A depth camera and a photoelectric switch look forward from under a robot's deck and need a common mount.
- Datum: the camera's back plane, the robot's middle, and the deck's underside; left and right as seen from in front of the robot. The deck's front edge lies 7 mm behind the camera's back.
- Camera: 180 x 34 mm, 38 mm deep, 0.22 kg. Two M4 threads in its back, 50 mm either side of the middle and 32 mm down.
- Its lead leaves the back 25 mm left of the middle, 28 mm down; the lead's moulded USB plug is 16 x 9 mm and must pass.
- Switch: M18 barrel with two nuts, 104 mm left, 19 mm down.
- Deck: M4 threads 80 mm left and 50 mm right, 19 mm behind the datum, 6 mm deep.
- A battery slides out below; the mount may reach at most 50 mm under the deck.
- One a year.

Camera and switch weigh little, so one strip of 2 mm aluminium sheet with a single bend is enough. The laser cuts every hole before bending, which keeps camera and switch in line with each other.

The upper leg lies flat under the deck and reaches 32 mm back, past the two screws. With 2 mm of sheet under its head, an M4 x 8 screw fills the deck's 6 mm of thread.

The front leg hangs 44 mm down, 6 mm short of the battery's way. It runs from 122 mm left to 70 mm right: past the switch on one side and the camera's screw on the other. The switch has an 18.5 mm hole.

For the lead there is a slot, 20 mm wide, round at the top and open below. The moulded plug passes through it, and the camera can come off with its lead attached. The hanger is tumbled and painted black.

The part in CadQuery (millimetres):

```python
"""Camera hanger. Hangs under the deck: z = 0 is the deck's underside, x = 0 the robot's middle with left toward -x, and the camera's back lies at y = -157 and faces the rear, +y.
DECK_Z, CAMERA_Z and the z of HOME_AT and CAMERA_WAY are heights above the floor."""

import cadquery as cq

SHEET_T = 2
BEND_R = {2: 2, 3: 4}  # inside radius for each thickness
CLEAR = {3: 3.4, 4: 4.5, 5: 5.5, 6: 6.6}
DECK_Z = 144
SENSOR_D = 18
CAMERA_BACK = -157
CAMERA_Z = 112
CAMERA_PITCH = 100
HOME_AT = (-104, 125)  # x, z of the photoelectric switch
HANGER_X, HANGER_DROP, HANGER_TOP = (-122, 70), 44, 32
HANGER_SCREWS = [(x, -138) for x in (-80, 50)]
CAMERA_WAY, CAMERA_WAY_W = (-25, CAMERA_Z + 4), 20  # x, z; a slot that is open below, and passes a USB plug

mid_x = sum(HANGER_X) / 2
way_x, way_z = CAMERA_WAY[0], CAMERA_WAY[1] - DECK_Z
way_r = CAMERA_WAY_W / 2

# The bent sheet
hanger = (
    cq.Workplane("YZ", origin=(HANGER_X[0], 0, 0))
    .polyline([
        (CAMERA_BACK, -HANGER_DROP),
        (CAMERA_BACK, 0),
        (CAMERA_BACK + HANGER_TOP, 0),
        (CAMERA_BACK + HANGER_TOP, -SHEET_T),
        (CAMERA_BACK + SHEET_T, -SHEET_T),
        (CAMERA_BACK + SHEET_T, -HANGER_DROP),
    ])
    .close()
    .extrude(HANGER_X[1] - HANGER_X[0])
    .edges(cq.selectors.NearestToPointSelector((mid_x, CAMERA_BACK, 0)))
    .fillet(BEND_R[SHEET_T] + SHEET_T)
    .edges(cq.selectors.NearestToPointSelector((mid_x, CAMERA_BACK + SHEET_T, -SHEET_T)))
    .fillet(BEND_R[SHEET_T])
)

# Screw holes to the deck
hanger = (
    hanger.copyWorkplane(cq.Workplane("XY"))
    .pushPoints(HANGER_SCREWS)
    .circle(CLEAR[4] / 2)
    .cutBlind(-SHEET_T)
)

# Camera screws, photoelectric switch and the way for the USB plug
hanger = (
    hanger.copyWorkplane(cq.Workplane("XZ", origin=(0, CAMERA_BACK, 0)))
    .pushPoints([(side * CAMERA_PITCH / 2, CAMERA_Z - DECK_Z) for side in (1, -1)])
    .circle(CLEAR[4] / 2)
    .cutBlind(-SHEET_T)
    .pushPoints([(HOME_AT[0], HOME_AT[1] - DECK_Z)])
    .circle((SENSOR_D + 0.5) / 2)
    .cutBlind(-SHEET_T)
    .moveTo(way_x - way_r, way_z)
    .threePointArc((way_x, way_z + way_r), (way_x + way_r, way_z))
    .lineTo(way_x + way_r, way_z - HANGER_DROP)
    .lineTo(way_x - way_r, way_z - HANGER_DROP)
    .close()
    .cutBlind(-SHEET_T)
)

result = hanger
```
